Upper half of a palm-sized folding quadcopter's body. Datum: x to the nose, y left, z up from the floor; mm.
- Lower shell: seam at z 15.2 behind x 1.5, falling to 6.5 at x 8. Screws 1.4 x 4 rise at (22.2, ±13.8) and up the rear pivots.
- Rear arms: upright pivots (-19.6, ±17.9), bore 4.2, hub z 15.25 to 18.9, 125° turn. A sprung tooth on top, 0.55 high with 30° flanks, at radius 3.9 to 5.3, must lock at both ends.
- Front arms: level axles 5.5 and 4.0 thick through (14.4, ±18.9, 6.5), slanted 16°. A quarter-round lug, radius 3.85, needs stops 180° apart.
- Flight board 35.6 x 19.6 x 0.8, x -17.1 to 18.5, underside z 15.2. Screws 1.4 x 4 rise through it at (-5.2, 7.3) and (6.8, -7.3); notches 1.6 wide in both long edges, at x -11.5 and 4, let ribs pass.
- Wi-Fi module, 0.8 W, under the roof.
- Cover hooks at x -19.4 (y ±3.6) and 20.2 (y ±5.5).
- Battery pack: slides in from the tail below the board, 20.2 wide, lid top z 12.4; to be held down and level from above.
- Camera 6 wide, back at x 20.6, top z 8.4. Nose lens with a light pipe, at z 10.5, its wings 6.4 wide and shut in by the cover.
- Switch cap 4 x 2 in the right flank, about x -2.8, travel 1.5. Barometer foam 4 x 7 at x -13, top z 19.1. Rear motor leads, two of 0.6 a side, through the flanks at x -21.3.
- Load: 7 N upward, 22.2 mm from a rear pivot or 26.9 from a front axle.
- 200,000 a year.

The arms' loads settle this shell. On a rear pivot, 7 N gives 7 x 22.2 = 155 N mm. I hang a 4 mm post from a lug 1.4 thick; alone, its root would see 155/6.3 = 25 MPa, so I blend it into the lug and back the lug with a wall. The post is the bearing, 0.1 clear a side, and takes the closing screw. The lug leans on that screw: alone, its 9.2 x 1.4 neck would see 7 x 22.8/3.0 = 53 MPa, beyond the 40 or so that ABS bears. With the post's tip tied to the lower shell's seat, 1.8 thick, the two share the bending at about 20 MPa. Two notches under the lug catch the arm's tooth on their edges.

In front, half seats of 5.7 and 4.2 hold the axle. One quadrant left standing in the lug's path gives both stops.

ABS, injection moulded, suits the volume and takes thread-forming screws. Walls are 1.05. Ribs and two bosses inside seat the board at z 16.0, on its upper face. Openings in roof and nose pass the cover's hooks, with coamings below for their barbs. Four gills in each flank, formed by slides, let out the module's heat.

CAD program (build123d, mm):

```python
"""Upper shell."""

from functools import cache
from math import radians, tan
from build123d import *

WALL, UPPER_WALL, LOWER_WALL = 1.0, 1.05, 1.1
DRAFT, RIB_DRAFT = 1, 0.6
SHUT_OFF = 3  # degrees, on edges along which one mould half closes on the other
INSIDE_R = 0.5  # where two walls meet
PLAY = 0.1  # a side, where mouldings run on each other
LEAD_IN = 0.3
SNAP_ROOM = 0.15  # behind a barb that has snapped home
BELLY_Z, HINGE_Z, NOSE_Z, SEAM_Z, ROOF_Z = 1.3, 6.5, 7.3, 15.2, 21.2
FLOOR_Z, CEILING_Z = BELLY_Z + LOWER_WALL, ROOF_Z - UPPER_WALL
SEAM_X = (1.5, 8.0)  # the seam falls from the rear pivots to the front hinges
HALF_WIDTH, ROOF_Y, FLANK_Z = 12.5, 8.3, 18.8
NOSE_X, NOSE_CORNER_X, NOSE_SLOPE, NOSE_R = 26.6, 25.3, 60, 4.8
TAIL_X, TAIL_CORNER_X, TAIL_SLOPE = -27.5, -26.7, 58
LEDGE = [(-17, 9), (10.6, 9), (9.2, 10.05), (7, 10.75), (-17, 11.6)]
LEDGE_H, LEDGE_RUN = 1.4, 1.1
GILL_X, GILL_Z, GILL_PITCH, GILLS, GILL = 11.3, 15.4, 2.8, 4, (5.2, 1.6)  # in each flank, beside the Wi-Fi module
COVER_Y = 7.5
FLAP_X = -26.7
LENS_Z = 10.5
WINGS = (3.2, 6.4)
FLANGE_T = 1.05
HOOKS = [(-19.4, 3.6, 15.2), (20.2, 5.5, 11)]  # x, outer face and catch of each pair
HOOK_W = 2.4
NOSE_SLOT_W, BED_Z, BED_X, HATCH_X, HATCH_Y = 4.6, 10.1, 21.7, (-10.3, -3.6), 4
HINGE_X = 14.4
HINGE_Y = 18.9
HINGE_SLANT = 16
BARREL_R = 4.3
BARREL_L = 3.1
BASE, BASE_SHIFT, BASE_L = (5.6, 5), 0.5, 6.5
SHOULDER = [(18, 12.2), (25.3, 12.2), (24, 16.4), (18, 16.4)]
SHOULDER_R, SHOULDER_UP, SHOULDER_DOWN = 2, 2.8, 3.5
EAR = [(8.7, 10.9), (12, 10.9), (12, 14.8), (8.7, 13.9)]
EAR_R, EAR_H = 1.2, 1.5
JOURNAL_D = 5.5
AXLE_D = 4
AXLE_L = 12
STOP_R, STOP_Y = 3.85, (3.2, 6)
CAM_L = 3
EDGE_R = 0.6
PIVOT_X, PIVOT_Y, REAR_ANGLE, REAR_FOLD = -19.6, 17.9, 124, 125.3
REAR_H = 3.65
LUG_R, LUG_T, NECK_X = 5.9, 1.4, (-24.5, -15.3)
REAR_Z = SEAM_Z + PLAY / 2
LUG_Z = REAR_Z + REAR_H + PLAY
GATEWAY_X = (-3.1, -0.3)
GATEWAY_H = 2.2
POST_D = 4
POST_SINK = 0.5
POST_BLEND = 0.8
HUB_R = 3
TOOTH_X = (3.9, 5.3)
TOOTH_H = 0.55
TOOTH_LAND = 0.3
TOOTH_PRELOAD = 0.15  # the tongue stays bent so far in a notch
TOOTH_FLANK = 30  # degrees: a steeper flank would bend the tongue sideways before it lifts it
LEAD_D = 0.6
SCREW_L = 4
PILOT_D = 1.1
BOSS_D = 3
TIP_ROOM = 0.55
FRONT_SCREW, SPIGOT_L = (22.2, 13.8), 1.5
SCREW_SEATS = [(FRONT_SCREW, HINGE_Z - SPIGOT_L - WALL), ((PIVOT_X, PIVOT_Y), SEAM_Z - POST_SINK - WALL)]
PACK_WALL = 0.75
PACK_LEAD_IN = 0.5
TRAY_Z = FLOOR_Z + PLAY
CELL = (27, 18, 7)
SWELL = 1.4
CELL_Z = TRAY_Z + PACK_WALL
TRAY_TOP = CELL_Z + CELL[2] + SWELL
LID_TOP = TRAY_TOP + PACK_WALL
RAIL_X, RAIL_Y, RAIL_Z, RAIL_RAMP = (-26.4, -17.35), (9, 10.2), LID_TOP + 2 * PLAY, (1.2, 0.7)  # rails that hold the battery pack level from the mouth
BOARD_T = 0.8
BOARD_TOP = SEAM_Z + BOARD_T
BOARD_SCREWS = [(-5.2, 7.3), (6.8, -7.3)]
SCREWS = [(x, s * y, z) for (x, y), z in SCREW_SEATS for s in (1, -1)] + [(*at, SEAM_Z) for at in BOARD_SCREWS]
RIB_X = (-11.5, 4)
RIB_Y = 9.25
RIB_W = 1.2
RIB_SEAT_Y = 8.3
SOCKETS = {"front left": (12.75, 6.6, 0), "front right": (12.75, -6.6, 0), "rear left": (-11.75, 6.6, 180), "rear right": (-11.75, -6.6, 180), "lamp": (6.2, -0.6, 0)}
PLUG_LEAD_Z = 0.9
SWITCH_AT = (-2.8, -7.25)
THROW = 1.5
CAP = (4, 2)
CAP_Y = 11.1
OVERRUN = 0.35
BARO_X, BARO_FOAM, BARO_SEAT_Z = -13, (4, 7, 3), 19.1  # the foam is squeezed by 30% on the barometer
CAMERA = (3.2, 6, 6)
CAMERA_X = 20.6
CAMERA_TOP = FLOOR_Z + CAMERA[2] + PLAY
FAR = 80
HINGE = Location((HINGE_X, HINGE_Y, HINGE_Z), (0, 0, HINGE_SLANT))
PIVOT = Pos(PIVOT_X, PIVOT_Y, 0)
REAR_ROOT = Location((PIVOT_X, PIVOT_Y, REAR_Z), (0, 0, REAR_ANGLE))


def slope(angle):
    return tan(radians(angle))


def both(shape):
    return [shape, shape.mirror(Plane.XZ)]


def block(x, y, z):
    """A box between the limits given on each axis."""
    with BuildPart() as box:
        with Locations((min(x), min(y), min(z))):
            Box(abs(x[1] - x[0]), abs(y[1] - y[0]), abs(z[1] - z[0]), align=Align.MIN)
    return box.part


def drafted(plan, root, tip, angle=RIB_DRAFT):
    """A plan extruded from the height of its root to that of its tip, and drafted toward the tip."""
    pull = Plane((0, 0, root), z_dir=(0, 0, tip - root))
    with BuildPart() as part:
        extrude(Pos(0, 0, root) * plan, abs(tip - root), dir=pull.z_dir)
        draft(part.faces().filter_by(lambda f: abs(f.normal_at().Z) < 0.5), pull, angle)
    return part.part


def rib(x, y, root, tip, angle=RIB_DRAFT):
    with BuildSketch() as plan:
        with Locations((min(x), min(y))):
            Rectangle(abs(x[1] - x[0]), abs(y[1] - y[0]), align=Align.MIN)
    return drafted(plan.sketch, root, tip, angle)


def peg(at, d, root, tip, angle=RIB_DRAFT):
    """A round post or core pin that tapers from its root to its tip."""
    with BuildPart() as part:
        with BuildSketch(Plane.XZ):
            Polygon((0, root), (d / 2, root), (d / 2 - abs(tip - root) * slope(angle), tip), (0, tip), align=None)
        revolve(axis=Axis.Z)
    return Pos(*at) * part.part


def around(centre, size):
    return centre - size / 2, centre + size / 2


def side_view(y, top, nose, tail, r, inset=0):
    """The body's outline from the side, in the plane at y."""
    brow = nose - (top - NOSE_Z) / slope(NOSE_SLOPE)
    with BuildSketch(Plane.XZ.offset(-y)) as view:
        Polygon((tail, 0), (nose, 0), (nose, NOSE_Z), (brow, top), (tail + (top - SEAM_Z) / slope(TAIL_SLOPE), top), (tail, SEAM_Z), align=None)
        if inset:
            offset(amount=-inset, kind=Kind.INTERSECTION)
        fillet(view.vertices().group_by(Axis.Y)[-1].sort_by(Axis.X)[-1], r - inset)
    return view.sketch


@cache
def below_seam():
    with BuildPart() as below:
        with BuildSketch(Plane.XZ):
            Polygon((-FAR, -FAR), (FAR, -FAR), (FAR, HINGE_Z), (SEAM_X[1], HINGE_Z), (SEAM_X[0], SEAM_Z), (-FAR, SEAM_Z), align=None)
        extrude(amount=FAR, both=True)
    return below.part


@cache
def upper_hull(inset=0):
    """Roof, chamfered flanks, nose and tail, or the room that lies inset inside them."""
    roof = [side_view(s * (ROOF_Y - inset / 4), ROOF_Z, NOSE_X, TAIL_X, NOSE_R, inset) for s in (-1, 1)]
    flanks = [side_view(s * (HALF_WIDTH - inset), FLANK_Z, NOSE_CORNER_X, TAIL_CORNER_X, NOSE_R, inset * 0.7) for s in (-1, 1)]
    with BuildPart() as hull:
        loft([flanks[0], *roof, flanks[1]], ruled=True)
        if not inset:
            for z in (FLANK_Z - PLAY, LUG_Z + LUG_T - LEDGE_H):
                with BuildSketch(Plane.XY.offset(z)):
                    Polygon(*LEDGE, align=None)
                    offset(amount=LEDGE_RUN, kind=Kind.INTERSECTION)
            with BuildSketch(Plane.XY.offset(LUG_Z + LUG_T)):
                Polygon(*LEDGE, align=None)
            add(both(loft(ruled=True, mode=Mode.PRIVATE)))
        add(rib((-FAR, FAR), (inset - HALF_WIDTH, HALF_WIDTH - inset), HINGE_Z - 1, ROOF_Z + 1, DRAFT), mode=Mode.INTERSECT)
    return hull.part


def upper_room():
    """The inside of the upper shell, rounded where the flanks meet roof, nose and tail"""
    with BuildPart() as room:
        add(upper_hull(UPPER_WALL))
        flanks = room.faces().sort_by(Axis.Y)
        fillet([edge for flank in (flanks[0], flanks[-1]) for edge in flank.edges() if edge.center().Z > HINGE_Z - PLAY], INSIDE_R)
    return room.part


def along_hinge(r, start, end):
    """A cylinder on the hinge's axis, between two depths from the barrel's end."""
    with BuildPart() as part:
        with BuildSketch(Plane.XZ.offset(start)):
            Circle(r)
        extrude(amount=end - start)
    return part.part


def lug_sweep(play=0):
    """The ring through which the front axle's lug turns, with a 45 degree gusset toward the arm"""
    r, (start, end) = JOURNAL_D / 2, STOP_Y
    with BuildPart() as ring:
        with BuildSketch():
            Polygon((0, 2 * play - start), (r, 2 * play - start), (STOP_R + 2 * play, r - STOP_R - start), (STOP_R + 2 * play, -end - 2 * play),
                    (0, -end - 2 * play), align=None)
        revolve(axis=Axis.Y)
    return ring.part


@cache
def hinge_boss(way):
    """Barrel, base, shoulder and ear of the left front hinge, for the shell above (1) or below (-1) the seam."""
    with BuildPart() as barrel:
        with BuildSketch(Plane.XZ):
            with Locations((BASE_SHIFT, 0)):
                Ellipse(*BASE)
        extrude(amount=BARREL_L + BASE_L)
        add(rib((-FAR, FAR), (-FAR, -BARREL_L), 0, way * BASE[0], DRAFT), mode=Mode.INTERSECT)
        add(along_hinge(BARREL_R, 0, BARREL_L + 1) & rib((-FAR, FAR), (-FAR, 0), 0, way * BASE[0], DRAFT))
    with BuildPart() as boss:
        for outline, r, h, corner in ((SHOULDER, SHOULDER_R, SHOULDER_UP if way > 0 else SHOULDER_DOWN, 2), (EAR, EAR_R, EAR_H, 3)):
            with BuildSketch(mode=Mode.PRIVATE) as plan:
                Polygon(*outline, align=None)
                fillet(plan.vertices().sort_by_distance((*outline[corner], 0))[0], r)
            flange = drafted(plan.sketch, HINGE_Z, HINGE_Z + way * h, DRAFT).solid()
            add(flange.fillet(EDGE_R, flange.faces().sort_by(Axis.Z)[-1 if way > 0 else 0].edges().sort_by(Axis.Y)[1:]))
        add(HINGE * barrel.part)
    return boss.part


@cache
def hinge_seat(way):
    """Bearings of the left front axle and the room for its lug; in the upper shell a quadrant stays, as both stops"""
    with BuildPart() as seat:
        add(lug_sweep(PLAY))
        if way > 0:
            add(block((-FAR, 0), (-FAR, 0), (-FAR, FAR)), mode=Mode.SUBTRACT)
        add(along_hinge(JOURNAL_D / 2 + PLAY, -1, STOP_Y[1] + 2 * PLAY))
        add(along_hinge(AXLE_D / 2 + PLAY, 0, AXLE_L - CAM_L))
        add(rib((-FAR, FAR), (-FAR, WALL / 2), -way * BARREL_R, way * BARREL_R, SHUT_OFF), mode=Mode.INTERSECT)
    return HINGE * seat.part


def lug_outline(r, neck_y):
    with BuildSketch() as plan:
        with Locations((PIVOT_X, PIVOT_Y)):
            Circle(r)
        with Locations((NECK_X[0], neck_y)):
            Rectangle(NECK_X[1] - NECK_X[0], PIVOT_Y - neck_y, align=Align.MIN)
    return plan.sketch


def under_neck():
    """The step in the parting under the left lug's neck"""
    return rib(NECK_X, (HALF_WIDTH - 2 * WALL, PIVOT_Y), LUG_Z, SEAM_Z - 1, -SHUT_OFF)


def lug_wall():
    """The wall that carries the left lug, blended into it; its ends lean with the parting"""
    inner, foot = HALF_WIDTH - WALL, HALF_WIDTH - (LUG_Z - SEAM_Z) * slope(RIB_DRAFT)
    with BuildPart() as wall:
        with BuildSketch(Plane.YZ) as section:
            Polygon((inner, SEAM_Z), (foot, SEAM_Z), (HALF_WIDTH, LUG_Z), (HALF_WIDTH + WALL, LUG_Z), (HALF_WIDTH + WALL, LUG_Z + WALL),
                    (inner, LUG_Z + WALL), align=None)
            fillet(section.vertices().sort_by_distance((HALF_WIDTH, LUG_Z, 0))[0], INSIDE_R)
        extrude(amount=FAR, both=True)
        add(under_neck(), mode=Mode.INTERSECT)
    return wall.part


def hook_well(x, y, z):
    """The opening through the roof or the nose for a pair of the cover's hooks"""
    return rib(around(x, HOOK_W + 6 * PLAY), around(0, 2 * (y + PLAY)), z, ROOF_Z + 1)


@cache
def upper_openings():
    """What the core opens in the upper shell: the camera's pocket, and under the cover the ways for hooks and light pipe, and a hatch behind the Wi-Fi module"""
    with BuildPart() as openings:
        add(rib((BED_X - 1, NOSE_X + 1), around(0, NOSE_SLOT_W + 0.2), HINGE_Z - 1, ROOF_Z))
        add(block((CAMERA_X, CAMERA_X + CAMERA[0] + PLAY), around(0, CAMERA[1] + 3 * PLAY), (HINGE_Z - 1, CAMERA_TOP)))
        add([hook_well(*hook) for hook in HOOKS])
        add(rib(HATCH_X, (-HATCH_Y, HATCH_Y), CEILING_Z - 1, ROOF_Z + 1))
        add(block(around(SWITCH_AT[0], CAP[0] + THROW + 2 * OVERRUN), (-HALF_WIDTH - 1, WALL - CAP_Y), (SEAM_Z - 1, SEAM_Z + CAP[1] + 2 * PLAY)))  # for the switch cap
    return openings.part


def lens_bed():
    """The recess in the nose in which the lens's wings lie, shut in by the cover"""
    with BuildPart() as bed:
        add(LENS * NOSE_PLANE.location * block((-FAR, FAR), (-FAR, FAR), (-FLANGE_T - SNAP_ROOM, FAR)))
        add(rib((BED_X - 0.5, NOSE_X + 2), around(0, WINGS[1] + 3 * PLAY), BED_Z, ROOF_Z, -SHUT_OFF), mode=Mode.INTERSECT)
    return bed.part


def gills():
    """The vents in the left flank"""
    with BuildPart() as slots:
        with BuildSketch(Plane.XZ.offset(-HALF_WIDTH)):
            with Locations((GILL_X, GILL_Z)), GridLocations(GILL_PITCH, 0, GILLS, 1):
                SlotOverall(*GILL, rotation=90)
        extrude(amount=UPPER_WALL + 3 * PLAY)
    return slots.part


def tail_fittings():
    """The left rail for the pack, with its ramp at the mouth, and the slit rib that grips the rear motor's leads beyond their slack"""
    (start, end), (run, rise), socket_y = RAIL_X, RAIL_RAMP, SOCKETS["rear left"][1]
    with BuildPart() as fittings:
        add(rib(RAIL_X, RAIL_Y, CEILING_Z, RAIL_Z))
        with BuildSketch(Plane.XZ):
            Polygon((start, RAIL_Z), (start + run, RAIL_Z), (start, RAIL_Z + rise), align=None)
        extrude(amount=FAR, both=True, mode=Mode.SUBTRACT)
        add(rib((end - RIB_W, end), (socket_y - LEAD_D - RIB_W, sum(RAIL_Y) / 2), CEILING_Z + PLAY, RAIL_Z + PACK_LEAD_IN))
        add(block((end - 2 * WALL, end), around(socket_y, 2 * LEAD_D - PLAY), (RAIL_Z, SEAM_Z - PLUG_LEAD_Z + LEAD_D)), mode=Mode.SUBTRACT)
        add(upper_hull(WALL / 2) + below_seam(), mode=Mode.INTERSECT)
    return fittings.part


def pivot_post():
    """The rear arm's bearing, blended into the lug, with a lead-in at its tip"""
    tip_z = SEAM_Z - POST_SINK
    r, tip_r = POST_D / 2, POST_D / 2 - (LUG_Z - tip_z) * slope(RIB_DRAFT)
    with BuildPart() as post:
        with BuildSketch(Plane.XZ) as half:
            Polygon((0, tip_z), (tip_r, tip_z), (r, LUG_Z), (HUB_R, LUG_Z), (HUB_R, LUG_Z + PLAY), (0, LUG_Z + PLAY), align=None)
            fillet(half.vertices().sort_by_distance((r, LUG_Z, 0))[0], POST_BLEND)
            chamfer(half.vertices().sort_by_distance((tip_r, tip_z, 0))[0], 2 * PLAY)
        revolve(axis=Axis.Z)
    return PIVOT * post.part


@cache
def make_upper_shell():
    inner_y = HALF_WIDTH - LOWER_WALL - PLAY
    with BuildPart() as fittings:
        for x in RIB_X:  # they seat the board, hold the pack down and back the lower shell's flanks
            add(both(rib(around(x, RIB_W), (RIB_Y, HALF_WIDTH), ROOF_Z, RAIL_Z)))
        for x in (*RIB_X, GILL_X):
            add(both(rib(around(x, RIB_W), (RIB_SEAT_Y, HALF_WIDTH), ROOF_Z, BOARD_TOP)))
        for at in BOARD_SCREWS:
            add(peg(at, BOSS_D + 0.2, ROOF_Z, BOARD_TOP, DRAFT))
        add(rib(around(BARO_X, BARO_FOAM[0] - 1), around(0, BARO_FOAM[1] - 2), ROOF_Z, BARO_SEAT_Z))
        for x, y, z in HOOKS:  # coamings for the cover's hooks
            add(both(rib((x - HOOK_W / 2 - 2 * PLAY, x + HOOK_W / 2 + 2 * PLAY if x < 0 else NOSE_X), (y, y + PLAY + RIB_W), ROOF_Z, z + SNAP_ROOM)))
        add(rib((BED_X, NOSE_X), around(0, CAMERA[1] + 2 * WALL + 0.6), FLANK_Z, HINGE_Z))  # it backs the lens and locates the camera
    with BuildPart() as shell:
        add(upper_hull())
        add(both(hinge_boss(1)))
        extrude(both(Pos(0, 0, LUG_Z) * lug_outline(LUG_R, LEDGE[0][1]).face()), LUG_T, dir=(0, 0, 1))
        add(both(lug_wall()))
        add(upper_room() - fittings.part, mode=Mode.SUBTRACT)
        add(below_seam() - (fittings.part & block((RIB_X[0] - 1, RIB_X[1] + 1), (-inner_y, inner_y), (RAIL_Z, ROOF_Z))), mode=Mode.SUBTRACT)
        add(both(tail_fittings()))
        add(both(hinge_seat(1)), mode=Mode.SUBTRACT)
        add([upper_openings(), lens_bed()], mode=Mode.SUBTRACT)
        add(both(gills()), mode=Mode.SUBTRACT)
        flap_top = FLAP_X + (ROOF_Z - SEAM_Z) / slope(TAIL_SLOPE)  # the cover's flap lies in the tail
        add(block((-FAR, flap_top + PLAY), around(0, 2 * (COVER_Y + PLAY)), (0, FAR)), mode=Mode.SUBTRACT)
        # The gateway for the rear motor's leads, through wall and rail
        add(both(PIVOT * rib(GATEWAY_X, (RAIL_Y[0] - PIVOT_Y - PLAY, -HUB_R), RAIL_Z - PLAY, SEAM_Z + GATEWAY_H)), mode=Mode.SUBTRACT)
        # A notch at each end of the rear fold; the tooth's flanks press on its edges
        notch_w = TOOTH_LAND + 2 * (TOOTH_H - PLAY - TOOTH_PRELOAD) / slope(TOOTH_FLANK)
        notch = block((TOOTH_X[0] - 3 * PLAY, TOOTH_X[1] + 2 * PLAY), around(0, notch_w), (REAR_H, REAR_H + TOOTH_H))
        for angle in (0, -REAR_FOLD):
            add(both(REAR_ROOT * Rot(0, 0, angle) * notch), mode=Mode.SUBTRACT)
        # Pivot posts, spigots and pilot holes
        spigot = peg(FRONT_SCREW, BOSS_D, HINGE_Z, HINGE_Z - SPIGOT_L)
        add(both(pivot_post()) + both(spigot.solid().chamfer(LEAD_IN, None, spigot.edges().sort_by(Axis.Z)[:1])))
        add([peg((x, y), PILOT_D + 0.05, z, z + SCREW_L + TIP_ROOM) for x, y, z in SCREWS], mode=Mode.SUBTRACT)
    return shell.part


LENS = Pos(NOSE_X - (LENS_Z - NOSE_Z) / slope(NOSE_SLOPE), 0, LENS_Z)
NOSE_PLANE = Plane.XY.rotated((0, NOSE_SLOPE, 0))

result = make_upper_shell()
```
